In a prosthetic hand, this wheel passes the motor's torque on through a slip clutch, which lets the fingers be forced open.

Datum: the wheel's axis, and the plane of its outer face.

- Driven by a 12-tooth pinion, module 0.5, 20 degrees, profile shift +0.3, at 16.75 mm centre distance. The wheel turns about 4.6 times slower.
- Clamped between two ground steel cones, each 30 degrees from the axis. One is 22.4 mm wide at the datum plane and narrows inward for 1.1 mm. The other is its mirror image, 22.4 mm wide at 2.5 mm.
- Clamping force 560 N; the clutch slips at 2 N m. Grip and slip must stay steady over years.
- A side plate lies 0.25 mm outside the datum plane, a gearbox lid 3.85 mm inside it.
- Greased, -10 to 50 °C.
- 600 a year.

The two cones carry the wheel as well as drive it, so it needs no hub or bearing of its own. It becomes a plain toothed ring, 2.5 mm wide, with a cone bored from each side.

55 teeth give 4.58:1. A profile shift of -0.3 cancels the pinion's, so the centre distance stays 0.5 × 67 / 2 = 16.75 mm.

The cones would meet in a knife edge at mid-width; a 0.2 mm land keeps that edge sound. The rim between cone and tooth root is about 1.8 mm thick at its thinnest. The clamping force spreads it: 2 × 560 / tan 30° / 2π = 309 N of hoop pull on about 5.3 mm², or 58 MPa.

The material is 42CrMo4, bought quenched and tempered, then hobbed. Both cones are ground last, because the slip torque depends on even contact and on a surface that wears little. At slip the teeth carry 2 / 0.01375 = 145 N.

CAD program (CadQuery, mm):

```python
"""Gear wheel."""

from math import acos, cos, degrees, pi, radians, sin, tan
import cadquery as cq


def polar(radius, angle):
    return (radius * cos(radians(angle)), radius * sin(radians(angle)))


MODULE, COUNT, SHIFT = 0.5, 55, -0.3
TIP_D = MODULE * (COUNT + 2 + 2 * SHIFT)
PRESSURE_ANGLE, BACKLASH = 20, 0.03
WHEEL_T = 2.5
CONE_D, CONE_ANGLE, CONE_LAND = 22.4, 30, 0.2  # at the wheel's faces; from the axis; what is left of each sharp edge


def on_cone(z):
    """The (radius, z) of the clutch's cones at a level."""
    return (CONE_D / 2 - min(z, WHEEL_T - z) * tan(radians(CONE_ANGLE)), z)


WHEEL_CONES = [on_cone(z) for z in (0, (WHEEL_T - CONE_LAND) / 2, (WHEEL_T + CONE_LAND) / 2, WHEEL_T)]


def flank(radius):
    """Half the angle that a tooth fills at a radius."""
    alpha, pitch = radians(PRESSURE_ANGLE), MODULE * COUNT / 2
    roll = acos(min(1, pitch * cos(alpha) / radius))
    thickness = MODULE * (pi / 2 + 2 * SHIFT * tan(alpha)) - BACKLASH
    return degrees(thickness / 2 / pitch + tan(alpha) - alpha - tan(roll) + roll)


def gear_outline(root, tip):
    """Involute teeth, with the middle of one on +X."""
    pitch, middle = 360 / COUNT, (root + tip) / 2

    def at(k, radius, side):
        return polar(radius, k * pitch + side * flank(radius))

    outline = cq.Workplane("XY").moveTo(*at(0, root, -1))
    for k in range(COUNT):
        if k > 0:
            outline = outline.lineTo(*at(k, root, -1))
        outline = (
            outline.threePointArc(at(k, middle, -1), at(k, tip, -1))
            .lineTo(*at(k, tip, 1))
            .threePointArc(at(k, middle, 1), at(k, root, 1))
        )
    return outline.close()


blank = (
    cq.Workplane("XZ")
    .polyline([(TIP_D / 2, 0), (TIP_D / 2, WHEEL_T), *WHEEL_CONES[::-1]])
    .close()
    .revolve(360, (0, 0), (0, 1))
)

# The teeth stand a little proud of the blank, which gives them their round tips
teeth = gear_outline(TIP_D / 2 - 2.25 * MODULE, TIP_D / 2 + 0.02).extrude(WHEEL_T)

result = blank.intersect(teeth)
```
